A printing pad moves up and down on a cross plate, guided by two upright rods. Design the rod.

Heights are above the cross plate's top face, with the pad raised:
- The rod's foot sits in a 2 mm deep recess. An M6 x 16 screw from below, with 4 mm under its head, holds it.
- A recirculating ball bush of 20 mm bore reaches from 35 to 115 mm.
- An inductive switch at 233 mm must see the rod in this position.
- A fixed plate begins at 243 mm.
- Rail blocks leave 12 mm beside the rod's axis.

The stroke is 125 mm down, and a buffer stands 4 mm beyond its end. The rod should still fill the bush at the end of the stroke. The cycle repeats every few seconds, year round. 120 rods a year.

Balls run directly on the rod, so it needs a hard, ground surface. I buy 20 mm hardened and ground shaft and only cut it to length, face it and tap it. The core is soft enough to thread.

The length follows from the stroke. To reach the top of the bush when 125 mm down, the rod must extend to 115 + 125 = 240 mm above the plate. With 2 mm in the recess that makes 242 mm. Raised, it ends 3 mm below the fixed plate and 7 mm above the switch's axis. Where it touches the buffer, 129 mm down, 76 of the bush's 80 mm are still filled.

The foot has an M6 thread 14 mm deep, for the 12 mm of screw that enters. Lead-ins of 0.5 mm let the rod into the bush without damaging the balls.

The model, in build123d:

```python
"""Guide rod. z = 0 is its foot, 2 mm below the cross plate's top face."""

from typing import NamedTuple
from build123d import *

class Turned(NamedTuple):
    """A round piece, as (diameter, length) steps from z = 0 upward, outside and inside. A bore of 0 is solid."""

    outside: list
    inside: list = []

    @property
    def length(self):
        return sum(length for _, length in self.outside)

    @property
    def d(self):
        return max(d for d, _ in self.outside)


LEAD_IN = 0.5
GUIDE_ROD = Turned([(20, 242)], [(6, 14), (5, 3), (0, 225)])


def half_section(shape):
    """The sketch that a turned piece is revolved from, with a lead-in at both ends."""
    def steps(rows):
        ends = [sum(length for _, length in rows[:k]) for k in range(len(rows) + 1)]
        return [(d / 2, z) for k, (d, _) in enumerate(rows) for z in ends[k:k + 2]]

    with BuildSketch(Plane.XZ) as section:
        Polygon(*steps(shape.outside), *steps(shape.inside or [(0, shape.length)])[::-1], align=None)
        for end in (0, -1):
            corners = section.vertices().group_by(Axis.Y)[end].sort_by(Axis.X)
            if corners[-1].X - corners[0].X > 3 * LEAD_IN:
                chamfer([corner for corner in corners if corner.X > 0], LEAD_IN)
    return section.sketch


with BuildPart() as rod:
    revolve(half_section(GUIDE_ROD), Axis.Z)

result = rod.part
```
